A robot's turret may turn 162° either way before a nose on it is stopped at the back of the fixed base. This part carries the two crush cups that the nose meets, each 25 mm across and 26 mm long, with an M5 screw. The nose is 32 mm wide and 30 mm high, points away from the swivel axis, and meets a cup at a radius of 162 mm, 42 mm above the seat. The seat is a slot in the iron base, 96 mm wide and about 8 mm deep, that starts 148 mm behind the axis, over 25 mm of iron. The turret's skirt turns at a radius of 132 mm and its brim 60 mm above the seat. A crash brings 35 kN. We need 300 a year.

A cup folds evenly only if it is hit square. At 162° the nose points 18° off straight back, so the head is a wedge whose flanks lean 18° each way, and each cup's seat lies parallel to the nose's side.

The blow's sideways share, 33 kN, should not rest on screws. The foot is 42 mm long, 25 mm thick and only 0.06 mm narrower than the slot, so the slot's cheek takes it. Two M12 screws, 70 mm apart, resist tipping; the far one sees about 15 kN from this share. The rearward share, 11 kN, is left to their grip. It also tips the foot over its rear edge, 21 mm behind the screws, which adds 11 kN to each. The far one's 26 kN in all stays under the preload of an M12, some 40 kN in class 8.8.

The head rises to 56 mm, under the brim. At the top of the foot the lever is 17 mm, and the bending stress comes to roughly 250 MPa, which suits C45 bar. All of it is prismatic, so it is milled from bar without a casting.

CAD program (CadQuery, mm):

```python
"""Stop post. Its foot fills the base's slot, which takes the blow; the wedge turns each cup square to the nose."""

import math
import cadquery as cq

PITCH = {3: 0.5, 4: 0.7, 5: 0.8, 6: 1, 8: 1.25, 10: 1.5, 12: 1.75, 14: 2}  # ISO 261 coarse threads
CLEAR = {3: 3.4, 4: 4.5, 5: 5.5, 6: 6.6, 8: 9, 10: 11, 12: 13.5, 14: 15.5}  # ISO 273 clearance holes
POINT = 140


def polar(radius, angle, centre=(0, 0)):
    return centre[0] + radius * math.cos(math.radians(angle)), centre[1] + radius * math.sin(math.radians(angle))


def spun(angle, *corners):
    """The same corners, turned about the origin."""
    return [polar(v, angle + 90, polar(u, angle)) for u, v in corners]


class Cup:
    """A hard stop of 6063-T6, screwed down through its floor. It stands rigid against the drive's peak torque; in a crash its wall folds, and it is changed."""
    # swivel and shoulder: rigid to 32 kN, then 35 kN over 15 mm, 525 J
    height = 26
    floor = 4
    screw = (5, 10)


SWIVEL_RANGE = (-160, 160)
OVERRUN = 2  # from the end of a range to the stop
SWIVEL_END = SWIVEL_RANGE[1] + OVERRUN
STOP_CORNER = 3
POST_SEAT_Z, POST_Y, POST_FOOT, POST_CORNER, POST_PLAY, POST_H = 125, 169, (96, 42, 25), 9, 0.06, 56  # the swivel's fixed stop
POST_SCREWS = [(-35, 0), (35, 0)]
NOSE_Z = 152
NOSE_H = 31
NOSE_BUFFER = 162
NOSE_SIDE = 16
NOSE_T = NOSE_H - 1
POST_WAY, POST_FLANK = SWIVEL_END - 90, NOSE_SIDE + Cup.height  # where the nose points as it meets the post; the cup's seat, from the nose's middle
POST_HALF = spun(POST_WAY, (185, POST_FLANK), (148, POST_FLANK))
POST_HEAD = POST_HALF + [(-x, y) for x, y in POST_HALF[::-1]]


def cup_tap():
    """The tapped hole for a cup's screw, square to the flank at +X."""
    d, length = Cup.screw
    depth = length - Cup.floor + 1.5 * PITCH[d]
    r, core = d / 2, (d - PITCH[d]) / 2
    end = depth + 2 * PITCH[d]
    tip = end + core / math.tan(math.radians(POINT / 2))
    x, y = spun(POST_WAY, (NOSE_BUFFER, POST_FLANK))[0]
    plane = cq.Plane(
        origin=(x, y, NOSE_Z + NOSE_T / 2 - POST_SEAT_Z),
        xDir=(*polar(1, POST_WAY - 90), 0),
        normal=(0, 0, 1),
    )
    return (
        cq.Workplane(plane)
        .polyline([(1, 0), (1, r), (-depth, r), (-depth, core), (-end, core), (-tip, 0)])
        .close()
        .revolve(360, (0, 0, 0), (1, 0, 0))
    )


foot = (
    cq.Workplane("XY", origin=(0, POST_Y, 0))
    .rect(POST_FOOT[0] - POST_PLAY, POST_FOOT[1])
    .extrude(POST_FOOT[2])
    .edges("|Z")
    .fillet(POST_CORNER)
    .faces(">Z")
    .workplane()
    .pushPoints(POST_SCREWS)
    .cboreHole(CLEAR[12], 20, 12)
)

head = (
    cq.Workplane("XY")
    .polyline(POST_HEAD)
    .close()
    .extrude(POST_H)
    .edges("|Z and >Y")
    .fillet(STOP_CORNER)
    .edges("|Z and <Y")
    .fillet(1)
)

tap = cup_tap()

result = foot.union(head).cut(tap).cut(tap.mirror("YZ"))
```
